- Ties two side plates together at their lower rear corner and houses the lower swivel bearing of a lifting arm.
- Datum: swivel axis, at the level of the plates' lower edge.
- Side plates: inner faces 50 mm either side; rear edge 20 mm behind the axis. M10 screws at 10 behind and 50 ahead, 9 up. The front screws pass through hollow dowels, 12 outside and 12 long, of which 5 mm sits in the plate.
- Bearing: flanged dry bush, 28 outside, 15 long below a flange 35 × 1.5.
- Fixed lug above: its face is at 27.5 mm and must stay 1 mm clear of the flange. Its 25 mm journal reaches down to 12 mm.
- Load: 10 kN forward at the bush, 13 kN at proof. No weight is carried here.
- Wiped with detergent, so nothing may pool.
- 60 a year.

The stack sets the height: 27.5 less 1 of float and 1.5 of flange leaves a top face at 25 mm. I mill an 82 × 100 mm block of 304, so the bush seat, the dowel seats and the threads are all referred to one solid piece.

The bush seat is 28 mm and 15.3 deep, just deeper than the bush, so the flange seats first. Below it an 18 mm hole runs through and drains the bearing, while 9.7 mm of floor remains around it.

The 10 kN has to reach the plates without relying on friction. The two dowel seats, 7 mm deep around the front screws, locate the plates and carry it in shear. The M10 threads are 22 mm deep and stop well short of the bush seat.

The part in OpenSCAD (millimetres):

```openscad
// Bottom block. The hole under the bush drains it
//
// The origin is on the swivel axis in the top face, 25 above the plates' lower edge; x runs forward, z up.

$fn = 96;
eps = 0.01;

SIDES = [-1, 1];  // near, far
LEAD_IN = 0.5;
PRESS = 0.04;  // interference of the hollow dowels in their seats
FRAME_IN = 50;
KNEE = 82;
BLOCK_SCREW_X = [10, 70];
BLOCK_SCREW_INSET = 9;
SLEEVE_D = 12;
SLEEVE_SEAT = 7;
SWIVEL_X = 20;
MOUNT_Z = 150;
LUG_SPAN = 245;
LUG_BOTTOM = MOUNT_Z - LUG_SPAN / 2;
SWIVEL_BUSH = [25, 28, 16.5, 35, 1.5];  // bore, outside, length, flange, flange thickness
SWIVEL_FLOAT = 1;
SWIVEL_EYE_D = 18;
BOTTOM_BLOCK_T = LUG_BOTTOM - SWIVEL_BUSH[4] - SWIVEL_FLOAT;
M10_PITCH = 1.5;
DRILL_POINT = 0.3;  // in diameters

// The holes start at z = 0 and run along +z. depth: of their full size

module reamed(d, depth, point = 0) {
    rotate_extrude()
        polygon([
            [0, -eps],
            [d / 2 + LEAD_IN + eps, -eps],
            [d / 2, LEAD_IN],
            [d / 2, depth],
            [0, depth + point * d]
        ]);
}

module tapped(d, depth, pitch) {
    core = d - pitch;
    blind = depth + ceil(2.5 * pitch);  // how deep the drill goes in all
    rotate_extrude()
        polygon([
            [0, -eps],
            [d / 2, -eps],
            [d / 2, depth],
            [core / 2, depth],
            [core / 2, blind],
            [0, blind + DRILL_POINT * core]
        ]);
}

module frame_block_outline() {
    translate([-SWIVEL_X, -FRAME_IN])
        square([KNEE, 2 * FRAME_IN]);
}

// Places a hole's mouth in the side face s, running inwards
module mouth(x, s, t) {
    translate([x - SWIVEL_X, s * FRAME_IN, BLOCK_SCREW_INSET - t])
        rotate([s * 90, 0, 0])
            children();
}

// The screws' threads, and the sleeves' seats.
module frame_block_bores(t) {
    for (s = SIDES) {
        for (x = BLOCK_SCREW_X)
            mouth(x, s, t)
                tapped(10, 22, M10_PITCH);
        mouth(BLOCK_SCREW_X[1], s, t)
            reamed(SLEEVE_D - PRESS, SLEEVE_SEAT, DRILL_POINT);
    }
}

module bush_seat() {
    rotate([180, 0, 0])
        reamed(SWIVEL_BUSH[1], SWIVEL_BUSH[2] - SWIVEL_BUSH[4] + 0.3);
}

difference() {
    translate([0, 0, -BOTTOM_BLOCK_T])
        linear_extrude(BOTTOM_BLOCK_T)
            frame_block_outline();
    translate([0, 0, -BOTTOM_BLOCK_T - eps])
        cylinder(d = SWIVEL_EYE_D, h = BOTTOM_BLOCK_T + 2 * eps);
    bush_seat();
    frame_block_bores(BOTTOM_BLOCK_T);
}
```
